The last gear of a dancing toy drives its crank shaft through a slipping clutch: it must turn and slide on the shaft, a steel hexagon 3 mm across flats. From the toy's middle plane, a dog fixed to the shaft, an acetal disc 12.6 mm across, has its face 1.2 mm to the right, with six teeth 0.8 mm high between radii of 3.8 and 6.0 mm and 45° flanks; a spring of 5.2 mm outside diameter pushes the gear onto it from the left with 8 N, and 10 N when the gear is lifted. The driving pinion (10 teeth, module 0.5, shifted out by half a module, axis 11 mm away) spans 1.0 mm right to 3.4 mm left, where a larger wheel begins. It runs at 65 rpm with 0.05 N m and slips at up to 0.12 N m; 200,000 a year.

Eleven millimetres of centre distance at module 0.5 leave 34 teeth for this gear. It is moulded in acetal, which slides on steel and on the dog with little grease.

The gear has to leave the dog without leaving the pinion. It is 3.2 mm wide, from 1.2 mm right to 2.0 mm left. Lifted by the dog's 0.8 mm it ends at 2.8 mm, still 0.6 mm short of the larger wheel and in full mesh.

Six pockets in the right face match the dog's teeth. They are 0.03 mm deeper, so the faces seat and not the tips, and 2.4 mm of gear remains behind them. The bore is round, about 3.6 mm, and rides on the hexagon's corners. At 0.12 N m a tooth carries 0.12/0.0085 = 14 N. The gate sits outside the dog's disc, where its mark bears on nothing.

The part in build123d (millimetres):

```python
"""Output gear. It turns and slides freely on the shaft, and drives through the clutch."""

import math
from build123d import *

RIB_DRAFT = 0.6
LEAD_IN = 0.4
MODULE, SHIFT, BACKLASH = 0.5, 0.5, 0.08
OUTPUT_TEETH = 34
FIRST_TEETH = 32
PINION_TEETH = 10
OUTPUT_FACE = (-1.2, 2)
SHAFT_HEX = 3
DOG_R, DOG_TEETH, DOG_RISE, DOG_FLANK = 6.3, 6, 0.8, 45


def sin(angle):
    return math.sin(math.radians(angle))


def cos(angle):
    return math.cos(math.radians(angle))


def tan(angle):
    return math.tan(math.radians(angle))


def post(at, z0, z1, d, draft=RIB_DRAFT):
    """A round post or hole, d across at z0, that widens toward z1."""
    plane = Plane((at[0], at[1], z0), x_dir=(1, 0, 0), z_dir=(0, 0, z1 - z0))
    return Solid.make_cone(d / 2, d / 2 + abs(z1 - z0) * tan(draft), abs(z1 - z0), plane) if draft else Solid.make_cylinder(d / 2, abs(z1 - z0), plane)


def countersink(at, z, way, d, deep=LEAD_IN):
    """The lead-in of a hole that goes from the face at z along way (1 up, -1 down)."""
    return post(at, z + way * deep, z - way * 0.1, d, 45)


def teeth(count, z0, z1):
    """Involute teeth, 20 degrees. Pinions are shifted out and wheels in, so that no tooth is undercut.

    With all play taken up the contact ratio with the driving pinion is about 1.2.
    """
    pinion, pitch = count <= PINION_TEETH, MODULE * count / 2
    shift, base, involute = SHIFT if pinion else -SHIFT, pitch * cos(20), lambda a: math.tan(a) - a
    addendum = 0.9 if pinion else 1 if count == FIRST_TEETH else 1.15
    tip, root = pitch + MODULE * (shift + addendum), pitch + MODULE * (shift - (1.35 if count == PINION_TEETH else 1.2 if pinion else 1.1))
    thick = MODULE * (math.pi / 2 + 2 * shift * tan(20)) - BACKLASH * (0.25 if pinion else 0.75)
    half = lambda r: math.degrees(thick / 2 / pitch + involute(math.radians(20)) - involute(math.acos(min(base / r, 1))))
    start = max(base, root + 0.1)
    with BuildPart() as gear:
        with BuildSketch(Plane.XY.offset(z0)):
            with BuildLine():
                for k in range(count):
                    at = lambda r, s, step=0: (r * cos((k + step) * 360 / count + s * half(r)), r * sin((k + step) * 360 / count + s * half(r)))
                    for s in (-1, 1):
                        ThreePointArc(at(start, s), at((start + tip) / 2, s), at(tip, s))
                    Line(at(tip, -1), at(tip, 1))
                    Polyline(at(start, 1), at(root, 1), at(root, -1, 1), at(start, -1, 1))
            make_face()
        extrude(amount=z1 - z0)
    return gear.part


def dog_teeth(play=0):
    """The clutch's teeth: against 10 N of spring the output gear rides up their flanks at 0.08 to 0.12 N m (friction 0.1 to 0.2)."""
    z, foot, crown = OUTPUT_FACE[0] - 0.3, 1.55 + play, 1.55 + play - (DOG_RISE + 0.3) / tan(DOG_FLANK)
    tooth = Solid.extrude(Face(Wire.make_polygon([(3.8 - play, y, h) for y, h in ((-foot, z), (foot, z), (crown, z + DOG_RISE + 0.3), (-crown, z + DOG_RISE + 0.3))])), (DOG_R - 4.1 + 2 * play, 0, 0))
    return [Rot(0, 0, k * 360 / DOG_TEETH) * tooth for k in range(DOG_TEETH)]


with BuildPart() as gear:
    add(teeth(OUTPUT_TEETH, *OUTPUT_FACE))
    add([*[Pos(0, 0, 0.03) * tooth for tooth in dog_teeth(0.04)], post((0, 0), -2, 3, SHAFT_HEX / cos(30) + 0.08), countersink((0, 0), OUTPUT_FACE[0], 1, SHAFT_HEX / cos(30))], mode=Mode.SUBTRACT)

result = gear.part
```
